Wheels for a toy-sized track: each is built from two identical pieces set back to back, and you design that piece. There are 60,000 to make each year.

Datum: the wheel's axis and the plane where the halves meet.

**Track:** its links carry fine cogs, 7.2 mm wide in the middle, that mesh with 75 teeth of module 0.66. The links' saddles rest at 25.2 mm radius. Beside the cogs the links' inner face comes to 29.1 mm radius, and guide horns stand 9.2 mm from the middle plane.

**Free wheels** run on a brass sleeve of 7.75 mm, 12.7 mm long between flanges of 9.5 mm.

**Driven wheels** are held to a hub by two M4 screws 16 mm apart, centred by a 7.8 mm pilot. The motor stalls at 0.28 N·m.

Pupils also use the piece as a gear: module 1, 56 teeth. The halves must line up tooth to tooth without tools. It runs dry, in dust.

Dry running on brass and fine teeth at 60,000 a year point to moulded acetal.

Each half carries 4 mm of the drum, so a pair gives 8 mm for the 7.2 mm cogs. Next to it stands the gear rim, 3 mm wide. Its tips reach 29 mm radius, 0.1 mm inside the links, and its side lies 2.2 mm from the horns. At stall the drum teeth pass 0.28 / 0.02475 = 11.3 N.

A 3.1 mm peg and a 3 mm hole sit opposite each other at 20.2 mm radius. Turned over, one half plugs into the other. A drum tooth lies on the axis of turning, so the teeth line up.

The hub face is 6.2 mm from the middle plane. A pair is 12.4 mm thick and keeps 0.3 mm end play on its sleeve; the 8 mm bore leaves 0.25 mm.

The back is hollow and the face has 2 mm pockets, which keeps the walls thin enough to cool evenly. Bosses remain round the four M4 holes nearest the axle; two of them take the hub's screws.

The part in build123d (millimetres):

```python
"""Wheel gear. Half a wheel, its middle plane on z = 0. A drum tooth lies on +y, so two halves line up when one is turned over about y."""

from math import acos, cos, hypot, pi, radians, sin, tan
from build123d import *

UP = (Align.CENTER, Align.CENTER, Align.MIN)
GRID = 8
HOLE = 4.2
EDGE = 0.3
RIM_MODULE, RIM_TEETH, RIM_IN_R, RIM_T = 1, 56, 23.5, 3
DRUM_MODULE, DRUM_TEETH, DRUM_HALF, DRUM_IN_R = 0.66, 75, 4, 22.4
DRUM_R = DRUM_MODULE * DRUM_TEETH / 2
COG_TIP, COG_ROOT, COG_TOP, COG_FLANK = 0.45, 0.5, 0.3, 39  # above and below the pitch line; width at the tip; degrees
FACE_Z, POCKET_DEPTH, WEB_Z = 6.2, 2, 2.6
WHEEL_BORE, SMALL_HOLE, SMALL_HOLE_AT, SPOKE_W = 8, 2.8, 4.7, 7.2
PETAL, PETAL_WEB = [(10.4, 0), (10.4, 4.4), (18.5, 7.6), (21.7, 3), (21.7, 0)], 0.9
KEY_W, KEY_R, KEY_DEPTH, NOTCH_AT, NOTCH_W, NOTCH_L, POCKET_R = 12, 22, 4, 20.6, 2, 10, 0.9
HUB_CORE_R, PEG_BOSS_D, PEG_BOSS_L = 8.6, 5.4, 2
PEG_D, PEG_H, PEG_AT, PEG_GRIP = 3, 2, 20.2, 0.1  # pegs clock the halves; bush flanges or hub screws keep them together


def gear_outline(module, teeth, pressure=20, backlash=0.1):
    """Involute spur gear with a tooth on +x."""
    pitch_r = module * teeth / 2
    base_r, tip_r, root_r = pitch_r * cos(radians(pressure)), pitch_r + module, pitch_r - 1.25 * module
    involute = lambda r: tan(acos(base_r / r)) - acos(base_r / r)
    half = lambda r: (pi / 2 - backlash / module) / teeth + involute(pitch_r) - involute(max(r, base_r))
    flank = (root_r, (root_r + tip_r) / 2, tip_r)
    spot = lambda k, side, r: (r * cos(2 * pi * k / teeth + side * half(r)), r * sin(2 * pi * k / teeth + side * half(r)))
    edges = []
    for k in range(teeth):
        edges += [Edge.make_three_point_arc(*(spot(k, -1, r) for r in flank)), Edge.make_line(spot(k, -1, tip_r), spot(k, 1, tip_r)),
                  Edge.make_three_point_arc(*(spot(k, 1, r) for r in flank[::-1])), Edge.make_line(spot(k, 1, root_r), spot(k + 1, -1, root_r))]
    return Face(Wire(edges))


def prism(plane, corners, start, end):
    """A polygon drawn on a plane, extruded from start to end along the plane's normal."""
    with BuildPart() as body:
        with BuildSketch(plane.offset(start)):
            Polygon(*corners, align=None)
        extrude(amount=end - start, dir=plane.z_dir)
    return body.part


def post(x, y, d, z0, z1, draft=0):
    """A round post, d across at z0, that narrows toward z1 by its draft."""
    narrow = d - 2 * abs(z1 - z0) * tan(radians(draft))
    with BuildPart() as body:
        with Locations((x, y, min(z0, z1))):
            Cone(*(d / 2, narrow / 2)[:: 1 if z1 > z0 else -1], abs(z1 - z0), align=UP) if draft else Cylinder(d / 2, abs(z1 - z0), align=UP)
    return body.part


def cog(top, height):
    """Corners of one fine tooth: across it, and above its root."""
    foot = top / 2 + height * tan(radians(COG_FLANK))
    return [(-foot, 0), (-top / 2, height), (top / 2, height), (foot, 0)]


polar = [(DRUM_R - COG_ROOT + h, 2 * pi * k / DRUM_TEETH + s / DRUM_R) for k in range(DRUM_TEETH) for s, h in cog(COG_TOP, COG_ROOT + COG_TIP)]
drum = [(-r * sin(a), r * cos(a)) for r, a in polar]
with BuildPart() as wheel:
    add(prism(Plane.XY, drum, 0, DRUM_HALF))
    extrude(Pos(0, 0, DRUM_HALF) * gear_outline(RIM_MODULE, RIM_TEETH), RIM_T, dir=(0, 0, 1))
    with BuildSketch(Plane.XY.offset(FACE_Z)):  # sunken face inside the rim and its four keys
        Circle(RIM_IN_R)
        with PolarLocations(KEY_R + KEY_DEPTH / 2, 4):
            RectangleRounded(KEY_DEPTH, KEY_W, 1, mode=Mode.SUBTRACT)
    extrude(amount=RIM_T, mode=Mode.SUBTRACT)
    with BuildSketch(Plane.XY.offset(FACE_Z)) as pockets:
        with PolarLocations(0, 4, start_angle=45):
            Polygon(*PETAL, *[(x, -y) for x, y in PETAL[-2:0:-1]], align=None)
        with PolarLocations(NOTCH_AT, 4):
            Rectangle(NOTCH_W, NOTCH_L)
        fillet(pockets.vertices().filter_by(lambda v: hypot(v.X, v.Y) > 2 * GRID), POCKET_R)
        with GridLocations(2 * GRID, 2 * GRID, 2, 2):
            Circle(HOLE / 2 + PETAL_WEB, mode=Mode.SUBTRACT)
    extrude(amount=-POCKET_DEPTH, mode=Mode.SUBTRACT)
    with BuildSketch():  # hollow back with hub, screw bosses and peg bosses
        Circle(DRUM_IN_R)
        Circle(HUB_CORE_R, mode=Mode.SUBTRACT)
        with PolarLocations(GRID, 4):
            Circle(SPOKE_W / 2, mode=Mode.SUBTRACT)
        with GridLocations(2 * PEG_AT + PEG_BOSS_L, 0, 2, 1):
            SlotCenterToCenter(PEG_BOSS_L, PEG_BOSS_D, mode=Mode.SUBTRACT)
    extrude(amount=WEB_Z, mode=Mode.SUBTRACT)
    with BuildSketch():
        Circle(WHEEL_BORE / 2)
        with GridLocations(GRID, GRID, 3, 3):
            Circle(HOLE / 2)
        with PolarLocations(2 * GRID, 4):
            Circle(HOLE / 2)
        with GridLocations(2 * SMALL_HOLE_AT, 2 * SMALL_HOLE_AT, 2, 2):
            Circle(SMALL_HOLE / 2)
    extrude(amount=FACE_Z, mode=Mode.SUBTRACT)
    add(post(-PEG_AT, 0, PEG_D, 0, PEG_H + EDGE), mode=Mode.SUBTRACT)
    add(post(PEG_AT, 0, PEG_D + PEG_GRIP, 0, -PEG_H))
    chamfer(wheel.edges().group_by(Axis.Z)[0], EDGE)

result = wheel.part
```
